Covers the live wiring of a 400 V class II distribution board and lifts off with two row panels. In mm; x, y from the centre, z outward from the wall.

- Box: four 7 mm posts at (±154, ±184), tops at z = 0, piloted for 2.9 mm screws (heads 5.5 wide, 2.4 high); rests at (±156, ±152), z = −4; side ledges at z = −16 from x = ±158 outward.
- Panels: centres y = ±75; flanges 296 x 149.75, z = 0 to 2; trays behind, 274 x 142. Clips' outer faces x = ±144.75; barbs project 1.5, shoulders at z = −16.
- Door frame: surrounding sleeve, 320.6 x 430.6 inside. Lugs 18 x 14 at (±152, ±209) rise to z = −3.5, their screws' heads, 7.4 wide, to −0.3.
- Terminals and cable shelves: up to z = −1.5 at |x| < 141, |y| = 186 to 205.
- Door: back to z = 8, its catch to 3 at (±152, 0).
- Finger push 50 N; indoors.
- 30,000 yearly.

Two panels take up most of this cover, so what remains is a slim frame that needs depth to be stiff. Injection-moulded ABS V0 insulates, resists flame and forms ribs and screw eyes in one shot, which 30,000 a year pays for.

- **Panel seats:** a 3 mm ledge runs round each panel. The trays leave 8 mm between them, so the crossbar is 6 mm wide. At 2 mm thick it would bow under a finger; a rib 13.75 mm deep stiffens it. How far it sinks with the panels sharing 50 N is to be tested.
- **Side ribs:** they end at z = −15.75, and the barbs catch 1.1 mm behind them with 0.25 mm of play.
- **End ribs:** at y = ±151, they are 294 mm long. At the panels' 296 mm, their corners would overhang the seat's rounded corners by 0.4 mm, an undercut that a plain two-part mould can't release.
- **Skirt:** along the middle 280 mm of each side it also reaches −15.75, so a push closes 0.25 mm and passes into the box. Beyond that it stops at −4, on the box's rests, and four notches over the frame's lugs run up to z = 0. With the lugs at their highest, this leaves 0.3 mm above their screw heads. An end skirt that reached down to −2 there would pass the sides of the heads by only 0.04 mm, less than a moulding this long varies.
- **Screw eyes:** 2.6 mm high, they sink the 2.4 mm heads.

The part in build123d (millimetres):

```python
"""Front cover."""

from build123d import *

WALL = 2
THIN = 1.6
WEB = 0.6
DRAFT, FINE_DRAFT, PLAY = 1, 0.5, 0.25
RIM_W = 360
CORNER_R = 3
LEDGE_Z = -16
EAR_X = 152
EAR_Y = 209
POST_X = 154
POST_Y = 184
EAR_W = 11
ROW_PITCH = 150
COVER_W, COVER_H, SKIRT_Z, EDGE_R = 320, 430, -4, 0.8
DEEP_SKIRT_L, DEEP_SKIRT_Z = 280, LEDGE_Z + PLAY
EYE_D, EYE_H, EYE_BORE, EYE_HOLE = 10, 2.6, 5.9, 3.3
PANEL_W, PANEL_R, LAP = 296, 5, 3
ROWS = [(0, ROW_PITCH / 2), (0, -ROW_PITCH / 2)]
CUT = Mode.SUBTRACT


def two(x, y=0):
    return [(-x, y), (x, y)]


def four(x, y):
    return two(x, y) + two(x, -y)


def pad(w, h, z0, z1, at=((0, 0),), r=0, mode=Mode.ADD, draft=DRAFT):
    """Blocks, w x h at z0, that narrow by the draft toward z1."""
    with BuildSketch(*[Plane((x, y, z0), (1, 0, 0), (0, 0, z1 - z0)) for x, y in at]) as base:
        RectangleRounded(w, h, r) if r else Rectangle(w, h)
    extrude(base.sketch, abs(z1 - z0), taper=draft, mode=mode)


def peg(d, z0, z1, at, mode=Mode.ADD, draft=FINE_DRAFT):
    """Round bosses or cored holes, d across at z0, that narrow toward z1."""
    with BuildSketch(*[Plane((x, y, z0), (1, 0, 0), (0, 0, z1 - z0)) for x, y in at]) as base:
        Circle(d / 2)
    extrude(base.sketch, abs(z1 - z0), taper=draft, mode=mode)


with BuildPart() as cover:
    pad(COVER_W, COVER_H, WALL, DEEP_SKIRT_Z, r=CORNER_R)
    fillet(cover.edges().group_by(Axis.Z)[-1], EDGE_R)
    pad(COVER_W - 2 * WALL, COVER_H - 2 * WALL, DEEP_SKIRT_Z, 0, r=CORNER_R - WALL, mode=CUT)
    # The skirt is shallow at the ends; beside the panels a push sets it down on the box's ledge
    pad(RIM_W, ROW_PITCH, DEEP_SKIRT_Z, SKIRT_Z, [(0, way * (DEEP_SKIRT_L + ROW_PITCH) / 2) for way in (1, -1)], mode=CUT)
    pad(2 * EAR_W, 2 * EAR_W, SKIRT_Z, 0, four(EAR_X, EAR_Y), mode=CUT)  # room for the frame's lugs and screw heads on thick plaster
    # A rebate for each panel, with ribs all round; the clips catch behind those at the sides
    pad(PANEL_W + 2 * LAP, 2 * ROW_PITCH + 2 * LAP, 0, -WALL, r=PANEL_R + LAP)
    # The cross ribs end within the rebate's rounded corners, so that the mould releases them
    pad(PANEL_W - 2, THIN, -WALL, DEEP_SKIRT_Z, [(0, i * (ROW_PITCH + 1)) for i in (-1, 0, 1)], draft=FINE_DRAFT)
    pad(THIN, 2 * (ROW_PITCH + 1), -WALL, DEEP_SKIRT_Z, two(PANEL_W / 2 - LAP + THIN / 2), draft=FINE_DRAFT)
    pad(PANEL_W + 2 * PLAY, ROW_PITCH + PLAY, WALL, 0, ROWS, PANEL_R, CUT, draft=0)
    pad(PANEL_W - 2 * LAP, ROW_PITCH - 2 * LAP, 0, -WALL, ROWS, PANEL_R, CUT, draft=0)
    # Raised eyes round the screws
    screws = four(POST_X, POST_Y)
    peg(EYE_D, WALL, WALL + EYE_H, screws, draft=10)
    peg(EYE_BORE, WALL + EYE_H, WALL, screws, CUT)
    fillet(cover.edges().group_by(Axis.Z)[-1], WEB)
    peg(EYE_HOLE, WALL, 0, screws, CUT)

result = cover.part
```
